A robot's counterbalance cylinder swings on a fixed 40 mm pin through about 22°. Please design the eye at its closed end.

From the pin's axis and the bearing's middle:
- Bearing: a bought double-row full-complement roller bearing, 40 x 68 x 38 mm. Two grooves in its outer ring take snap rings 2 mm thick and 73 mm across, whose inner faces lie 14 mm each side of the middle. It needs grease through its outer ring.
- Cylinder cap: a flat steel face, 76.2 mm across and square to the cylinder, 70 mm from the axis, with an M20 thread on centre. A breather filter occupies the cap from 23 mm off the middle plane.
- The column's boss stands 35 mm to one side.

The pull is 27 kN, pulsing. An 11 kg accumulator lies 120 mm above the cylinder's axis and 60 mm to one side, and only this joint keeps it upright. Dusty plant. We build 1,500 a year.

The eye is milled from 38.1 mm S355 plate, as wide as the bearing and weldable to the cap. That width also stays clear of the filter, but leaves only 4 mm for the weld on that side, and a fillet on plate this thick needs a leg of 8 mm or more, which is a throat of 5.7 mm. So the two 46 mm edges of the end face have a bevel of 6 mm at 45°. Filled flush, it gives the weld a throat of 6 mm, all within the eye's width.

The bearing's seat is a plain through bore of 67.97 mm, a light press fit. With no shoulder it is bored in one pass. A 78 mm recess on each side, with its floor 13.95 mm from the middle, gives the snap rings their faces. So the bearing is held both ways, and its two rows of rollers keep the accumulator from tipping. The bearing's hard ring could scrape metal off a sharp edge as it is pressed in, and the recess would take away a lead-in at the plate's face. So the bore has its chamfer of 0.5 mm at the recess's floor, on the side where the bearing goes in. That leaves the snap ring 2 mm of face there.

The head is 92 mm wide. Through the grease hole about 765 mm² remain, so 27 kN gives an average of 35 MPa. The sides taper to 46 mm at the end face. That face is milled parallel to the bore's axis, and its M20 thread, 24 mm deep, is cut in the same set-up, so the stud lines up the cap before welding. An M6 thread for the grease nipple breaks through into the bore.

The part in build123d (millimetres):

```python
"""Cylinder eye."""

import math
from collections import namedtuple
from build123d import *

STOCK = 3
TIGHT = 0.015  # seats of bearings
LEAD_IN = 0.5
PITCH = {3: 0.5, 4: 0.7, 5: 0.8, 6: 1, 8: 1.25, 10: 1.5, 12: 1.75, 16: 2, 20: 2.5, 24: 3}
X, Y, Z = Vector(1, 0, 0), Vector(0, 1, 0), Vector(0, 0, 1)
ORIGIN = Location()


def frame(origin, z_dir, x_dir=None):
    """A place whose z axis points along z_dir."""
    z_dir = Vector(z_dir).normalized()
    x_dir = Vector(x_dir) if x_dir is not None else X if abs(z_dir.X) < 0.9 else Z
    return Plane(origin, x_dir - z_dir * x_dir.dot(z_dir), z_dir).location


def up(z):
    return Pos(0, 0, z)


def down(z=0):
    """At height z, looking the other way."""
    return Pos(0, 0, z) * Rot(180, 0, 0)


Drilling = namedtuple("Drilling", "place d depth kind pitch spot", defaults=("drill", 0, None))
Seat = namedtuple("Seat", "place d height cored hole fit", defaults=(None, 0, False))
Pad = namedtuple("Pad", "place length width corner", defaults=(0,))
NOTCH_D = 6


def tapped(places, d, depth, spot=None, pitch=None):
    return [Drilling(place, d, depth, "tap", pitch or PITCH[d], spot) for place in places]


PIN_D = 40
EYE_R, EYE_WIDTH, EYE_LENGTH, EYE_BEARING = 46, 38.1, 70, (PIN_D, 68, 38)
SNAP_RING_Y = 14
WELD_BEVEL = 6  # keeps the weld to the cap within the eye's width
EYE_SIDES, GREASE_PORT = [frame((0, 0, 0), Y * side) for side in (1, -1)], frame((EYE_R - 1, 0, 6), X)


def eye_end(length):
    """Faced parallel to the bore's axis, and tapped in the same set-up."""
    return [Pad(up(length), 70, 54), *tapped([up(length)], 20, 24)]


def eye_seat(side, d, floor, cored, fit=False, top=EYE_WIDTH / 2):
    return Seat(side * up(floor), d, top - floor, cored, 0, fit)


# The bearing's seat ends at the floor of a recess, and has its lead-in there
EYE_CUTS = [*[eye_seat(side, 78, SNAP_RING_Y - 0.05, 67) for side in EYE_SIDES],
            eye_seat(EYE_SIDES[0], EYE_BEARING[1] - 2 * TIGHT, -EYE_WIDTH / 2 - 0.5, 0, True, SNAP_RING_Y - 0.05),
            *eye_end(EYE_LENGTH), *tapped([GREASE_PORT], 6, 11, (12, 2))]


def barrel(d, z0, z1, place=ORIGIN, mode=Mode.ADD, draft=0):
    """A cylinder from z0 to z1 along a place's axis; with draft it widens toward z0."""
    on = (Align.CENTER, Align.CENTER, Align.MIN)
    with Locations(place * up(z0)):
        if draft:
            Cone(d / 2 + (z1 - z0) * math.tan(math.radians(draft)), d / 2, z1 - z0, align=on, mode=mode)
        else:
            Cylinder(d / 2, z1 - z0, align=on, mode=mode)


def bore(d, z0, z1, place=ORIGIN):
    barrel(d, z0, z1, place, Mode.SUBTRACT)


def outline(corners, radius=0):
    """A polygon with rounded corners; a third number gives a corner its own radius."""
    with BuildSketch() as sketch:
        flat = [corner[:2] for corner in corners]
        clockwise = sum(a[0] * b[1] - a[1] * b[0] for a, b in zip(flat, flat[1:] + flat[:1])) < 0
        Polygon(*(flat[::-1] if clockwise else flat), align=None)
        for x, y, *own in corners:
            if size := own[0] if own else radius:
                fillet(sketch.vertices().sort_by_distance((x, y, 0))[0], size)
    return sketch.sketch


def rounded(length, width, radius):
    with BuildSketch() as sketch:
        RectangleRounded(length, width, radius) if radius else Rectangle(length, width)
    return sketch.sketch


def prism(sketch, z0, z1, place=ORIGIN, mode=Mode.ADD, edge=0):
    """A sketch extruded from z0 to z1 along a place's axis, its end edges rounded by edge."""
    with BuildPart() as block:
        extrude(up(z0) * sketch, z1 - z0, dir=Z)
        if edge:
            ends = block.edges().group_by(Axis.Z)
            fillet(ends[0] + ends[-1], edge)
    add(place * block.part, mode=mode)


def side_prism(sketch, y0, y1, mode=Mode.ADD, edge=0):
    """A side view (x, z) extruded from y0 to y1."""
    prism(sketch, -y1, -y0, Plane.XZ.location, mode, edge)


def pilot_depth(hole):
    return hole.depth + 2 * hole.pitch


def machine(cuts):
    """Takes seats, pads and holes out of the piece."""
    def plug(place, d, z0, z1):
        return place * up(z0) * Solid.make_cylinder(d / 2, z1 - z0)

    for cut in cuts:
        if isinstance(cut, Seat):
            bore(cut.d, 0, cut.height, cut.place)
        elif isinstance(cut, Pad):
            prism(rounded(cut.length, cut.width, cut.corner), 0, STOCK, cut.place, Mode.SUBTRACT)
    for seat in [cut for cut in cuts if isinstance(cut, Seat) and cut.fit]:
        barrel(seat.d - 1, 0, LEAD_IN + 0.5, seat.place * down(seat.height), Mode.SUBTRACT, 45)
    holes = [cut for cut in cuts if isinstance(cut, Drilling)]
    for hole in [h for h in holes if h.kind == "notch"]:
        barrel(1, -0.5, (NOTCH_D - 1) / 2, hole.place * down(), Mode.SUBTRACT, 45)
    for tools in ([plug(h.place, h.spot[0], 0, h.spot[1]) for h in holes if h.spot],
                  [plug(h.place, h.d - h.pitch, -pilot_depth(h), 0) for h in holes if h.pitch],
                  [plug(h.place, h.d, -h.depth, 0.5) for h in holes if h.pitch],
                  [plug(h.place, h.d, -h.depth, 0.5) for h in holes if not h.pitch]):
        if tools:
            add(tools, mode=Mode.SUBTRACT)


def eye_outline(radius, length):
    """With stock on its end face."""
    end = length + STOCK - 1
    return outline([(-radius, -radius, radius - 2), (radius, -radius, radius - 2), (radius, 22, 30), (22, end, 2), (-22, end, 2), (-radius, 22, 30)])


with BuildPart() as eye:
    side_prism(eye_outline(EYE_R, EYE_LENGTH), -EYE_WIDTH / 2, EYE_WIDTH / 2)
    machine(EYE_CUTS)
    chamfer(eye.edges().filter_by(Axis.X).group_by(Axis.Z)[-1], WELD_BEVEL)  # the two long edges of the end face

result = eye.part
```
